Inside a drone's battery, pairs of 21700 cells work in parallel, and this conductor joins the like poles of one pair. The cells are 21.6 mm in diameter with centres 22.6 mm apart, and the raised plus pole is 9 mm wide. It also passes the pair's whole current on, 60 A lasting and 90 A for ten seconds, either to a 4 mm lead or to the next pair standing end to end with it. That joint is made last, from the side, when the cells already hide the faces of the poles. Between facing cell ends there is 0.9 mm for three such conductors. Sideways, the pack's sleeve lies 12.1 mm from the line through the cells' centres. Each pack takes four, so 800 a year.

Copper 0.3 mm thick lets three strips share the 0.9 mm gap. The strip is 10 mm wide, which covers the 9 mm pole, and 32.6 mm long, so it reaches 5 mm past both cell centres.

Each cell sends 30 A along a section of 3 mm², or 10 A/mm². Over the 11.3 mm to the middle that loses about 0.06 W.

The last joint must be reachable from the side, so a tab 8 mm wide stands out at the middle, where the two round cells leave a hollow. It reaches 10.6 mm from the centreline: far enough for a soldering iron, and still 1.5 mm inside the sleeve. All 60 A may pass through the tab's 2.4 mm², but over only 5.6 mm, for about 0.14 W.

The strip stays flat and is laser cut, with rounded outer corners so that it doesn't cut the insulation near it. The same shape serves as a welded strip and as the soldered link between two pairs.

The part in FreeCAD (millimetres):

```python
"""Pair strip. Joins two cells; its tab reaches out between them, where an iron gets at it."""

import math

import FreeCAD as App
import Part
from FreeCAD import Vector

CELL_PITCH = 22.6
STRIP_T = 0.3
STRIP_W = 10
TAB_W, TAB_REACH = 8, 10.6  # solder tabs


def outline(corners):
    """A closed outline through square corners (x, y, radius)."""
    points = [Vector(u, v, 0) for u, v, r in corners]
    arcs = []
    for i, (u, v, r) in enumerate(corners):
        p = points[i]
        a = (points[i - 1] - p).normalize()
        b = (points[(i + 1) % len(points)] - p).normalize()
        middle = p + (a + b) * (r * (1 - math.sqrt(0.5)))
        arcs.append((p + a * r, middle, p + b * r))
    edges = []
    for i, (start, middle, end) in enumerate(arcs):
        edges.append(Part.LineSegment(arcs[i - 1][2], start).toShape())
        edges.append(Part.Arc(start, middle, end).toShape())
    return Part.Face(Part.Wire(edges))


x, y = STRIP_W / 2, (CELL_PITCH + STRIP_W) / 2
half = [(TAB_REACH, TAB_W / 2, 1), (x, TAB_W / 2, 1), (x, y, 1.5), (-x, y, 1.5)]
strip = outline([(u, -v, r) for u, v, r in half[::-1]] + half).extrude(Vector(0, 0, STRIP_T))

result = strip
Part.show(result)
```
